Behind a robot's column a bundle of ten cables, about 30 mm across, has to be led past the casting without rubbing on it. The column offers a flat upright pad, 56 mm long and 26 mm high, with two M6 threads 30 mm apart on a level line and 10 mm deep; from the point midway between them the bundle's centre passes 72 mm to the rear and 52 mm lower, square to the pad's face, through a bought slit grommet that snaps into a 54 mm hole in a 6 mm wall. Allow for a snatch of 200 N along the cables, oil and weld spatter, and 1,500 robots a year.

The bundle passes square to the pad, so a flat plate in the pad's own plane can hold the grommet, with no bend and no weld. The grommet asks for 6 mm of thickness, and that is also enough for strength. A 200 N snatch away from the pad bends the plate most across the rear screw hole, about 75 mm from the load, where some 35 mm of width is left: 15 N m on 210 mm³ gives 71 MPa, far below what S235 takes.

Round the 54 mm hole at least 13 mm of metal remains. From there the outline tapers up to the two 6.6 mm screw holes. The inner corner, where the arm of the plate leaves the pad, has a 20 mm radius so that bending does not gather there, and the outer corners are rounded so that they do not cut cables or hands.

Laser cutting makes the whole shape. Tumbling rounds the edges, and powder coating protects them.

The model, in CadQuery:

```python
"""Rear holder, drawn lying flat: on the column x points forward and y up, and z = 0 is the pad's face, midway between the screws."""

import cadquery as cq

CLEAR = {3: 3.4, 4: 4.5, 5: 5.5, 6: 6.6, 8: 9, 10: 11, 12: 13.5, 16: 17.5}

HOLDER_SCREWS = [(-15, 0), (15, 0)]
PLATE_T = 6
REAR_EYELET, EYELET_D = (-72, -52), 54
# Outline corners: (x, y, corner radius)
points = [(30, 15, 8), (-32, 15, 12), (-112, -28, 26), (-112, -92, 30), (-45, -92, 30), (-12, -24, 20), (30, -15, 8)]
thickness = PLATE_T
holes = [(HOLDER_SCREWS, CLEAR[6]), ([REAR_EYELET], EYELET_D)]

piece = cq.Workplane("XY").polyline([(x, y) for x, y, r in points]).close().extrude(thickness)
for x, y, r in points:
    piece = piece.edges(cq.selectors.NearestToPointSelector((x, y, thickness / 2))).fillet(r)

for at, d in holes:
    piece = piece.faces(">Z").workplane(origin=(0, 0, thickness)).pushPoints(at).hole(d)

result = piece
```
